The left side of a robot's wrist head pivots on this part, and a gear shaft runs through its middle. Along the bend axis from the wrist's mid-plane, the wrist body offers a 30 mm bore and a 69 mm recess with its floor at 33 mm, and in that floor four M4 threads on a 60 mm circle, 38° to either side of the forearm's axis, two ahead and two behind; the head's cheek begins at 42 mm and holds a 50 mm lip seal at 43 to 48 mm and a 50 x 65 x 7 mm ball bearing at 48.5 to 55.5 mm. The gear shaft needs two 8 x 19 x 6 mm bearings at 22 to 28 and 50 to 56 mm, the outer one on a wave washer 1 mm high, and its gear begins at 61 mm. The head swings 140° each way at 360°/s with about 1 kN on the pivot, in grease; 400 are needed a year.

Pivot, seal track and gear-shaft housing must share one axis, so all are turned on one piece of C45. The seal's land is hardened and ground, and the bearing seats are ground with it.

A 30 mm spigot centres it in the wrist body. A flange 68 mm across and 4 thick sits in the recess and takes four M4 screws. Their heads end at 41 mm, 1 mm short of the swinging cheek.

The journal is ground to 49.99 mm so that the cheek's bearing slides on at assembly. It ends in a 25° cone, which opens the seal's lip and starts just beyond the bearing. At 59.5 mm it stops 1.5 mm before the gear.

The bore is 19 mm at both ends and 15 between, which leaves a shoulder for each bearing. The outer seat is 1 mm deeper, for the wave washer. Stress is minor: 1,000 N x 15 mm / 12,000 mm³ is about 1 N/mm².

The part in CadQuery (millimetres):

```python
"""Trunnion."""

import math
import cadquery as cq


def polar(radius, angle):
    return radius * math.cos(math.radians(angle)), radius * math.sin(math.radians(angle))


EDGE = 0.4
SPIGOT_PLAY = 0.04
LEAD_ANGLE = 25
SNUG = 0.01
CLEARANCE = {4: 4.5}
BEARINGS = {698: (8, 19, 6)}
MITRE_BACK = 22
WAVE_FITTED = 1
PAIR_GAP = (MITRE_BACK + BEARINGS[698][2], 50)  # a spacer fills it between the inner rings

BOTTOM, FLANGE_BOTTOM, FLANGE_TOP, TOP = 22, 33, 37, 59.5
SPIGOT_RADIUS = (30 - SPIGOT_PLAY) / 2
FLANGE_RADIUS = 68 / 2
BOSS_RADIUS = (50 - SNUG) / 2
SEAT_RADIUS = BEARINGS[698][1] / 2
SHOULDER_RADIUS = 15 / 2
LOWER_SEAT, UPPER_SEAT = PAIR_GAP[0], PAIR_GAP[1] - WAVE_FITTED
LEAD = 1.8
LEAD_LENGTH = LEAD / math.tan(math.radians(LEAD_ANGLE))

TRUNNION_SCREWS = [polar(30, a) for a in (38, 142, -142, -38)]

# A turned piece's half section, with its outer corners chamfered.
half_section = [
    (SPIGOT_RADIUS - EDGE, BOTTOM),
    (SPIGOT_RADIUS, BOTTOM + EDGE),
    (SPIGOT_RADIUS, FLANGE_BOTTOM),
    (FLANGE_RADIUS - EDGE, FLANGE_BOTTOM),
    (FLANGE_RADIUS, FLANGE_BOTTOM + EDGE),
    (FLANGE_RADIUS, FLANGE_TOP - EDGE),
    (FLANGE_RADIUS - EDGE, FLANGE_TOP),
    (BOSS_RADIUS, FLANGE_TOP),
    (BOSS_RADIUS, TOP - LEAD_LENGTH),
    (BOSS_RADIUS - LEAD, TOP),
    (SEAT_RADIUS + EDGE, TOP),
    (SEAT_RADIUS, TOP - EDGE),
    (SEAT_RADIUS, UPPER_SEAT),
    (SHOULDER_RADIUS + EDGE, UPPER_SEAT),
    (SHOULDER_RADIUS, UPPER_SEAT - EDGE),
    (SHOULDER_RADIUS, LOWER_SEAT + EDGE),
    (SHOULDER_RADIUS + EDGE, LOWER_SEAT),
    (SEAT_RADIUS, LOWER_SEAT),
    (SEAT_RADIUS, BOTTOM + EDGE),
    (SEAT_RADIUS + EDGE, BOTTOM),
]

result = (
    cq.Workplane("XZ")
    .polyline(half_section)
    .close()
    .revolve(360, (0, 0, 0), (0, 1, 0))
    # clearance holes through the flange
    .copyWorkplane(cq.Workplane("XY", origin=(0, 0, FLANGE_TOP)))
    .pushPoints(TRUNNION_SCREWS)
    .circle(CLEARANCE[4] / 2)
    .cutBlind(FLANGE_BOTTOM - FLANGE_TOP)
)
```
